The shoulder motor of a welding robot sticks out through a round opening in its housing. Design the piece that covers most of the gap round it, to keep coarse spatter out.

Measure from the motor's axis. The opening is 186 mm across. Its flat rim reaches 218 mm and has four M4 threads, 7 mm deep, on a 202 mm circle at 45 degrees to the motor's sides. The motor body is 130 mm square. Behind its flange, each corner is notched 21 mm both ways to clear the motor's screws, with a 4 mm radius inside the notch. Two cable sockets stand out on one side, to 89 mm from the axis and up to 28 mm wide. The motor is already in place, so the piece goes on over its tail, sockets included. Cables of 9 and 5 mm then leave on that side.

It carries no load and must come off for service without disturbing the motor. The housing is painted. Quantity: 150 a year.

With no load to carry, a flat sheet is enough: 3 mm aluminium 5052-H32, laser-cut and painted. Four clearance holes of 4.5 mm match the rim's threads.

The disc is 216 mm across, 1 mm inside the rim all round, and overlaps the opening by 15 mm. Its window is 132 mm across both ways, which leaves 1 mm beside each face of the motor, and it follows the notches in the motor's corners.

A plain square window would leave a hole about 22 mm square at each notch, where coarse spatter can enter. So each corner of the window steps in to 45 mm from both centre lines, with the tip that enters the notch rounded to 4 mm. That leaves about 1 mm there too, and the collar still slides on over the tail. The corners on either side of each tip have a radius of only 1 mm, to clear the motor's edges beside the notch. About 25 mm of metal remains between the window and each screw hole.

A slot 48 mm wide runs out from the window to 92 mm from the axis. It clears the sockets by 3 mm at their ends as the collar slides over the motor, and afterwards it is the way out for the cables. The remaining band outside it is 16 mm wide, and 14 mm at the slot's corners, so the ring stays in one piece. The slot stays open, so a little spatter can still enter there.

CAD program (FreeCAD, mm):

```python
"""Motor collar."""

import math
import FreeCAD as App
import Part
from FreeCAD import Vector

Z = Vector(0, 0, 1)
CLEAR = {3: 3.4, 4: 4.5, 5: 5.5, 6: 6.6, 8: 9, 10: 11, 12: 13.5, 16: 17.5}  # ISO 273 medium


def oblong(u0, u1, v0, v1, r):
    return [(u, v, r) for u, v in ((u0, v0), (u1, v0), (u1, v1), (u0, v1))]


SERVO_1500_SQUARE = 130  # 7.16 N m, 21.5 peak, 3500 rpm
PANEL_T = 3


def outline(corners):
    """A polygon (u, v, corner radius), listed anticlockwise."""
    ends = []
    for before, here, after in zip(corners[-1:] + corners[:-1], corners, corners[1:] + corners[:1]):
        corner = Vector(here[0], here[1], 0)
        a = (corner - Vector(before[0], before[1], 0)).normalize()
        b = (Vector(after[0], after[1], 0) - corner).normalize()
        turn = math.atan2(a.cross(b).z, a.dot(b))
        r = here[2]
        leg = r * math.tan(abs(turn) / 2)
        ends.append((corner - a * leg, corner + (b - a).normalize() * (math.hypot(r, leg) - r), corner + b * leg))
    edges = []
    for here, after in zip(ends, ends[1:] + ends[:1]):
        edges.append(Part.Arc(*here).toShape())
        edges.append(Part.LineSegment(here[2], after[0]).toShape())
    return Part.Face(Part.Wire(edges))


half, notch = SERVO_1500_SQUARE / 2 + 1, 45  # from the centre lines to the window's sides, and to its tips in the motor's notches
quarter = [(half, -notch, 1), (half, notch, 1), (notch, notch, 4)]
window = []
for a in (0, 90, 180, 270):
    for x, y, r in quarter:
        p = App.Rotation(Z, a).multVec(Vector(x, y, 0))
        window.append((p.x, p.y, r))

collar = Part.makeCylinder(216 / 2, PANEL_T)
collar = collar.cut(outline(window).extrude(Z * PANEL_T))
collar = collar.cut(outline(oblong(-half - 26, 0, -24, 24, 6)).extrude(Z * PANEL_T))  # passes the sockets, then their cables
for a in (45, 135, 225, 315):
    at = App.Rotation(Z, a).multVec(Vector(101, 0, -1))
    collar = collar.cut(Part.makeCylinder(CLEAR[4] / 2, PANEL_T + 2, at))

result = collar
Part.show(result)
```
